Design the swivelling fork that carries the single rear roller of a 350 g floor toy. Heights are in mm above the floor, on the swivel axis.

The body's underside is at 18. In it is a counterbore, 11.5 across, up to 19.2, then a socket, flared to 9.7 across over its lowest 0.7, that narrows to 8.3 at its top, at 29. A 2.6 × 8 thread-forming screw with a 10 mm head comes from above and keeps the fork in.

The roller is 16 across, 7 wide and 7.8 over its hub. It turns on a steel pin, 2 × 14, knurled at one end. It must trail, so that it follows when the toy turns.

A slap on the toy puts 20 N on the roller. A kick pushes its foot sideways with 50 N. The fork has to turn endlessly and freely. 100,000 a year.

The fork turns slowly under light load, so greased ABS in the socket is enough, and one moulding forms stem, collar and cheeks.

The stem is 8 mm and ends at 29.3, 0.3 above the socket. The screw therefore tightens on the stem and leaves the fork free. A 10.8 mm collar takes the thrust in the counterbore. It also thickens the roof, which is only 1.15 mm over the roller. A 0.6 mm blend joins stem and collar. The kick gives 50 × 19.2 / 50 mm³ = 19 MPa there.

The roller's axis trails by 5 mm. The pocket is 8.7 mm wide at its mouth, which leaves about 0.4 mm beside the hub at the pin, and it is open to the rear. The cheeks are about 2 mm thick. Bosses widen them to 14.6 mm, so the pin has 2.7 mm of seat on each side, in 1.96 mm holes. These holes need a slide on each side of the mould.

CAD program (FreeCAD, mm):

```python
"""Caster fork. About the swivel axis, with the floor at z = 0."""

import math

import FreeCAD as App
import Part
from FreeCAD import Vector

DRAFT = 0.6
PILOT_D = 2.1
LEAD_IN = 0.3
BOTTOM_Z = 18
PIN_D = 2
PRESS = 0.04
FORK_W, FORK_TOP_W, FORK_GAP, FORK_Z, FORK_BOSS_W, FORK_BOSS_D, FORK_NOSE_Z = 12.8, 11.2, 8.7, 5.5, 14.6, 5.2, 12.9
ROLLER_D = 16
TRAIL = 5
FORK_NOSE_Y = -6.4
STEM_D = 8
STEM_BLEND = 0.6
THRUST_D = 10.8
THRUST_Z = 19.2
SOCKET_Z = 29
STEM_TOP = SOCKET_Z + 0.3


def cone(d0, d1, z0, z1):
    """A cone, d0 across at z0 and d1 at z1."""
    (low, d_low), (high, d_high) = sorted([(z0, d0), (z1, d1)])
    return Part.makeCone(d_low / 2, d_high / 2, high - low, Vector(0, 0, low))


def boss(d, root, tip):
    """A drafted boss or core, d across at its tip."""
    return cone(d + taper(tip - root), d, root, tip)


def bore(d, mouth, way, depth, lead_in=LEAD_IN):
    """A cored hole with a lead-in at its mouth."""
    hole = Part.makeCylinder(d / 2, depth, mouth, way)
    return hole.fuse(Part.makeCone(d / 2 + lead_in, d / 2, lead_in, mouth, way))


def taper(length):
    """How much the draft takes off a diameter over that length."""
    return 2 * abs(length) * math.tan(math.radians(DRAFT))


def pilot(mouth, end):
    """The drafted hole for a thread-forming screw, with its lead-in."""
    hole = cone(PILOT_D, PILOT_D - taper(end - mouth), mouth, end)
    return hole.fuse(cone(PILOT_D + 0.5, PILOT_D - 0.1, mouth, mouth + math.copysign(LEAD_IN, end - mouth)))


def arched(half, y, length):
    """A solid from half its cross-section at y: round in front, straight to the rear."""
    front = half.revolve(Vector(0, y, 0), Vector(0, 0, -1), 180)
    side = half.extrude(Vector(0, length, 0))
    return front.multiFuse([side, side.mirror(Vector(0, 0, 0), Vector(1, 0, 0))]).removeSplitter()


def fork_underside():
    """The fork's lower edge from the side, as (y, z): slanted at the nose, then level."""
    return [(FORK_NOSE_Y - 1, FORK_NOSE_Z + 1.4), (FORK_NOSE_Y + (FORK_NOSE_Z - FORK_Z) / 1.4, FORK_Z), (TRAIL + 6, FORK_Z)]


def fork_hood():
    """The fork's outside above its lower edge: round in front, narrowing to the top, open to the rear."""
    top, nose = BOTTOM_Z - 0.4, FORK_NOSE_Y + FORK_W / 2
    start = Vector(FORK_W / 2, nose, FORK_NOSE_Z)
    end = Vector(FORK_TOP_W / 2, nose, top)

    # the arc continues the line below it
    inward = Vector(FORK_Z - FORK_NOSE_Z, 0, -0.1).normalize()
    chord = end - start
    radius = chord.dot(chord) / (2 * chord.dot(inward))
    center = start + inward * radius
    middle = center + ((start + end) * 0.5 - center).normalize() * radius

    lines = Part.makePolygon([
        end,
        Vector(0, nose, top),
        Vector(0, nose, FORK_Z),
        Vector(FORK_W / 2 + 0.1, nose, FORK_Z),
        start,
    ])
    half = Part.Face(Part.Wire(lines.Edges + [Part.Arc(start, middle, end).toShape()]))
    hood = arched(half, nose, TRAIL + 5)

    outline = fork_underside()[:2] + [
        (TRAIL + 4, FORK_Z),
        (TRAIL + 3.8, ROLLER_D / 2 + 1.5),
        (TRAIL + 1.5, top - 2),
        (TRAIL + 1.4, top + 1),
        (FORK_NOSE_Y - 1, top + 1),
    ]
    points = [Vector(-FORK_W, y, z) for y, z in outline]
    side_view = Part.Face(Part.makePolygon(points + points[:1]))
    return hood.common(side_view.extrude(Vector(2 * FORK_W, 0, 0))).removeSplitter()


fork = fork_hood()

# bosses for the roller's pin
x, r, z = -FORK_BOSS_W / 2, FORK_BOSS_D / 2, ROLLER_D / 2
sides = Part.makePolygon([
    Vector(x, TRAIL - r, z),
    Vector(x, TRAIL - r, FORK_Z),
    Vector(x, TRAIL + r, FORK_Z),
    Vector(x, TRAIL + r, z),
])
crown = Part.Arc(Vector(x, TRAIL + r, z), Vector(x, TRAIL, z + r), Vector(x, TRAIL - r, z)).toShape()
pin_bosses = Part.Face(Part.Wire(sides.Edges + [crown])).extrude(Vector(FORK_BOSS_W, 0, 0))
fork = fork.fuse(pin_bosses).removeSplitter()

# pocket for the roller, drafted from below
root, tip = FORK_Z - 1, ROLLER_D + 0.45
y = FORK_NOSE_Y + 2.4 + FORK_GAP / 2
tip_r = FORK_GAP / 2 - (tip - root) * math.tan(math.radians(0.8))
half_pocket = Part.Face(Part.makePolygon([
    Vector(0, y, root),
    Vector(FORK_GAP / 2, y, root),
    Vector(tip_r, y, tip),
    Vector(0, y, tip),
    Vector(0, y, root),
]))
fork = fork.cut(arched(half_pocket, y, 12))

# thrust collar, which thickens the roof, and stem, both greased
stem = boss(THRUST_D, BOTTOM_Z - 0.4, THRUST_Z)
stem = stem.fuse(boss(STEM_D, THRUST_Z, STEM_TOP - 0.4)).removeSplitter()
circles = [e for e in stem.Edges if isinstance(e.Curve, Part.Circle) and abs(e.CenterOfMass.z - THRUST_Z) < 0.1]
stem = stem.makeFillet(STEM_BLEND, [min(circles, key=lambda e: e.Curve.Radius)])
stem = stem.fuse(cone(STEM_D, STEM_D - 0.8, STEM_TOP - 0.4, STEM_TOP))
fork = fork.fuse(stem).removeSplitter()

fork = fork.cut(pilot(STEM_TOP, THRUST_Z))
for side in (1, -1):
    mouth = Vector(side * FORK_BOSS_W / 2, TRAIL, ROLLER_D / 2)
    fork = fork.cut(bore(PIN_D - PRESS, mouth, Vector(-side, 0, 0), FORK_BOSS_W / 2, 0.2))

result = fork.removeSplitter()
Part.show(result)
```
